- Stops an encoder's body from turning, yet lets it follow the shaft on which its hub sits.
- Datum: two 10 mm posts with M3 threads, at x = ±30.5 on the motor's rear shield; their faces are z = 0.
- Encoder: 50 mm across, front face at z = 7.3. It has two flats at y = ±24.4, each with an M3 thread at z = 10.8. Its 15 mm hub turns in the middle.
- Motion: up to 0.8 mm of length error along the axis, plus the cone's 0.02 mm run-out. Round the axis it must be stiff.
- The encoder's angle must be adjustable by 5 degrees each way at assembly.
- Room: 35.5 mm radius at the posts.
- Up to 115 °C, 6,000 rpm.
- Yearly need: 5,000.

Soft along the axis and stiff round it is what a thin flat ring gives when it is held at two points and carries its load at two others, a quarter turn away. I make it of 0.3 mm 301 spring steel, blanked from hard strip and then bent on a multi-slide.

The ring is 45 mm outside and 30 mm inside, so it clears the turning hub. It floats 3 mm above the posts and 4 mm below the encoder, free to flex both ways. I estimate 5 N for 0.8 mm of travel, to be tested.

Two wings, 14 mm wide, step down to the posts. Their slots are arcs of 30.5 mm radius, 3.4 mm wide, and allow 5 degrees each way; large washers must bridge them. Two tabs, 12 mm wide, stand up against the encoder's flats and take its screws from the side. Bends are R1.2 inside, four times the thickness, because hard strip cracks over a sharp edge.

CAD program (CadQuery, mm):

```python
"""Torque arm. z = 0 is the underside of the wings."""

import math

import cadquery as cq

POST_X = 30.5
CLEAR = {3: 3.4, 4: 4.5}  # clearance holes
ENCODER_FLAT = 24.4
ENCODER_SCREW_Z = 3.5
ARM_T, ARM_R, ARM_RISE, ARM_TIP_R = 0.3, 1.2, 3, 2
ARM_OD, ARM_ID, ARM_GAP = 45, 30, 4
WING_W, WING_KNEE, WING_TIP, ARM_SWING = 14, 24, 35, 5
ARM_TAB_W, ARM_TAB_H = 12, 11
TAB_ANGLES = (90, 270)


def half_section(*corners):
    """A closed sketch for the XZ plane, through corners (x, z) or (x, z, radius)."""
    points = [c[:2] for c in corners]
    shape = cq.Sketch().polygon(points + points[:1])
    for c in corners:
        if len(c) > 2:
            corner = cq.selectors.NearestToPointSelector((c[0], c[1], 0))
            shape = shape.reset().vertices(corner).fillet(c[2]).reset()
    return shape


def polar(radius, angle):
    """The point (x, y) at a radius and an angle in degrees."""
    return radius * math.cos(math.radians(angle)), radius * math.sin(math.radians(angle))


band, out, top = (ARM_OD + ARM_ID) / 4, ARM_R + ARM_T, ARM_RISE + ARM_T

# slot for setting the commutation angle
slot_in, slot_out = POST_X - CLEAR[3] / 2, POST_X + CLEAR[3] / 2
slot = (
    cq.Workplane("XY")
    .moveTo(*polar(slot_out, -ARM_SWING))
    .threePointArc((slot_out, 0), polar(slot_out, ARM_SWING))
    .tangentArcPoint(polar(slot_in, ARM_SWING), relative=False)
    .threePointArc((slot_in, 0), polar(slot_in, -ARM_SWING))
    .tangentArcPoint(polar(slot_out, -ARM_SWING), relative=False)
    .close()
    .extrude(ARM_T)
)

wing = (
    cq.Workplane("XZ")
    .placeSketch(
        half_section((band, ARM_RISE), (WING_KNEE, ARM_RISE, ARM_R), (WING_KNEE, 0, out), (WING_TIP, 0), (WING_TIP, ARM_T),
                     (WING_KNEE + ARM_T, ARM_T, ARM_R), (WING_KNEE + ARM_T, top, out), (band, top))
    )
    .extrude(WING_W / 2, both=True)
    .edges("|Z and >X")
    .fillet(ARM_TIP_R)
    .cut(slot)
)

tab_hole = (
    cq.Workplane("YZ", origin=(ENCODER_FLAT, 0, top + ARM_GAP + ENCODER_SCREW_Z))
    .circle(CLEAR[3] / 2)
    .extrude(ARM_T)
)

tab = (
    cq.Workplane("XZ")
    .placeSketch(
        half_section((band, ARM_RISE), (ENCODER_FLAT + ARM_T, ARM_RISE, out), (ENCODER_FLAT + ARM_T, ARM_RISE + ARM_TAB_H),
                     (ENCODER_FLAT, ARM_RISE + ARM_TAB_H), (ENCODER_FLAT, top, ARM_R), (band, top))
    )
    .extrude(ARM_TAB_W / 2, both=True)
    .edges("|X and >Z")
    .fillet(ARM_TIP_R)
    .cut(tab_hole)
)

arm = cq.Workplane("XY", origin=(0, 0, ARM_RISE)).circle(ARM_OD / 2).circle(ARM_ID / 2).extrude(ARM_T)
for angle in (0, 180):
    arm = arm.union(wing.rotate((0, 0, 0), (0, 0, 1), angle))
for angle in TAB_ANGLES:
    arm = arm.union(tab.rotate((0, 0, 0), (0, 0, 1), angle))

result = arm
```
